We need the piece that lifts a robot hand off its bench foot and brings the cable in from behind. Take the upper joint face as z = 0.

Above it sits the hand's collar: 50 mm outside, 38 mm bore, with M3 × 8 screws coming in radially at 90°, 4.7 mm up, their heads seated 22.5 mm from the axis. Below, the foot offers a spigot 37.95 mm across and 8 mm high, with radial M3 threads 4.7 mm above its shoulder; the same screws are used there. The two joint faces may be up to 35 mm apart.

A panel socket with an M9 × 0.6 thread and a 10 mm flange faces backward. Its body reaches 11 mm in from its seat, and its wires go up into the hand. The worst load is 80 N sideways, 200 mm above the upper face. Indoor use, 500 a year.

The tube repeats the same joint at both ends: a 38 mm bore below and a 37.95 mm spigot, 8 mm high, above. It is round throughout, so it is turned from 6061 and then cross-drilled.

At 50 mm outside it runs flush with the collar. The wall is 6 mm. Counterbores 2.5 mm deep leave 3.5 mm under the screw heads, and the M3 × 8 screws then use the full 4.5 mm wall of the spigot. Load does not set the wall: even in the thinner spigot, 80 N × 200 mm over a section modulus of 3,540 mm³ is 4.5 MPa.

The joint faces are 30 mm apart. Under the spigot a 3 mm lid remains, with a 29 mm opening for the wires. The socket's axis is 8.5 mm below the upper face, so its thread clears the lid by 1 mm. A 12 mm spot face, 1 mm deep, gives its flange a flat seat and leaves 5 mm of thread.

CAD program (build123d, mm):

```python
"""Stand tube."""

import math
from build123d import *

PLAY = 0.05
LEAD_IN = 0.3
TUBE_H = 30
TUBE_LID = 3
COLLAR_D = 50
WRIST_BORE, RADIAL_Z = 38, 4.7
RADIAL_HOLE, RADIAL_CBORE, RADIAL_CBORE_H = 3.5, 6, 2.5
SPIGOT_D, SPIGOT_H, SPIGOT_BORE = WRIST_BORE - PLAY, 8, 29
QUARTERS = (0, 90, 180, 270)
SOCKET_Z = -8.5
SOCKET_THREAD = 9
SOCKET_FACE_D = 12
SOCKET_FACE_Y = 24


def turned(point, about, degrees):
    c, s, a, b = math.cos(math.radians(degrees)), math.sin(math.radians(degrees)), point[0] - about[0], point[1] - about[1]
    return about[0] + a * c - b * s, about[1] + a * s + b * c


def heading(a, b):
    return math.degrees(math.atan2(b[1] - a[1], b[0] - a[0]))


def step(point, degrees, length):
    return turned((point[0] + length, point[1]), point, degrees)


def corners(points):
    """Each corner of an outline, anticlockwise: place, radius, the heading into it and the turn that it makes."""
    if sum(a[0] * b[1] - b[0] * a[1] for a, b in zip(points, [*points[1:], points[0]])) < 0:
        points = points[::-1]
    for a, p, b in zip([points[-1], *points[:-1]], points, [*points[1:], points[0]]):
        yield p[:2], (p[2] if len(p) > 2 else 0), heading(a, p), (heading(p, b) - heading(a, p) + 180) % 360 - 180


def joined(runs, plane):
    """A sketch from corners (one point) and arcs (three points), with straight lines between them."""
    runs, edges = [[plane.from_local_coords(p) for p in run] for run in runs], []
    for run, after in zip(runs, [*runs[1:], runs[0]]):
        if len(run) == 3:
            edges.append(Edge.make_three_point_arc(*run))
        if (run[-1] - after[0]).length > 1e-6:
            edges.append(Edge.make_line(run[-1], after[0]))
    return Face(Wire(edges))


def sketch(points, plane=Plane.XY):
    """A polygon; a third number rounds that corner."""
    runs = []
    for p, r, way, turn in corners(points):
        half = math.radians(abs(turn) / 2)
        crown = step(p, way + turn / 2 + math.copysign(90, turn), r / math.cos(half) - r)
        runs.append([step(p, way, -r * math.tan(half)), crown, step(p, way + turn, r * math.tan(half))] if r else [p])
    return joined(runs, plane)


Y = Vector(0, 1, 0)
Z = Vector(0, 0, 1)
CUT = Mode.SUBTRACT


def rod(d, start, way, length, end_d=None):
    plane = Plane(Vector(start), z_dir=way)
    return Solid.make_cylinder(d / 2, length, plane) if end_d is None else Solid.make_cone(d / 2, end_d / 2, length, plane)


def drill(d, start, way, depth, sink=0):
    """A hole in the part being built; sink is the diameter of a 90 degree countersink."""
    add(rod(d, start, way, depth), mode=CUT)
    if sink:
        add(rod(sink, start, way, (sink - d) / 2, d), mode=CUT)


def spin(profile):
    """Revolves an outline of radii and heights about z."""
    revolve(sketch(profile, Plane.XZ), Axis.Z)


def outward(degrees):
    return Vector(*step((0, 0), degrees, 1))


def collar_holes(z):
    for way in map(outward, QUARTERS):
        drill(RADIAL_HOLE, way * COLLAR_D / 2 + Z * z, -way, 8)
        drill(RADIAL_CBORE, way * COLLAR_D / 2 + Z * z, -way, RADIAL_CBORE_H)


def spigot_threads():
    for way in map(outward, QUARTERS):
        drill(3, way * WRIST_BORE / 2 + Z * RADIAL_Z, -way, 6)


SPIGOT = [(SPIGOT_D / 2, 0), (SPIGOT_D / 2, SPIGOT_H - 0.5), (SPIGOT_D / 2 - 0.5, SPIGOT_H), (SPIGOT_BORE / 2, SPIGOT_H)]


def mouth(z):
    """The end of a collar that goes over a spigot."""
    return [(WRIST_BORE / 2, z + 0.6), (WRIST_BORE / 2 + 0.6, z), (COLLAR_D / 2 - 0.3, z), (COLLAR_D / 2, z + 0.3)]


with BuildPart() as tube:
    spin([*mouth(-TUBE_H), (COLLAR_D / 2, -LEAD_IN), (COLLAR_D / 2 - LEAD_IN, 0), *SPIGOT, (SPIGOT_BORE / 2, -TUBE_LID), (WRIST_BORE / 2, -TUBE_LID)])
    spigot_threads()
    collar_holes(RADIAL_Z - TUBE_H)
    drill(SOCKET_THREAD, (0, COLLAR_D / 2, SOCKET_Z), -Y, 9)  # M9 x 0.6, for a size 0B push-pull socket
    drill(SOCKET_FACE_D, (0, SOCKET_FACE_Y, SOCKET_Z), Y, 2)

result = tube.part
```
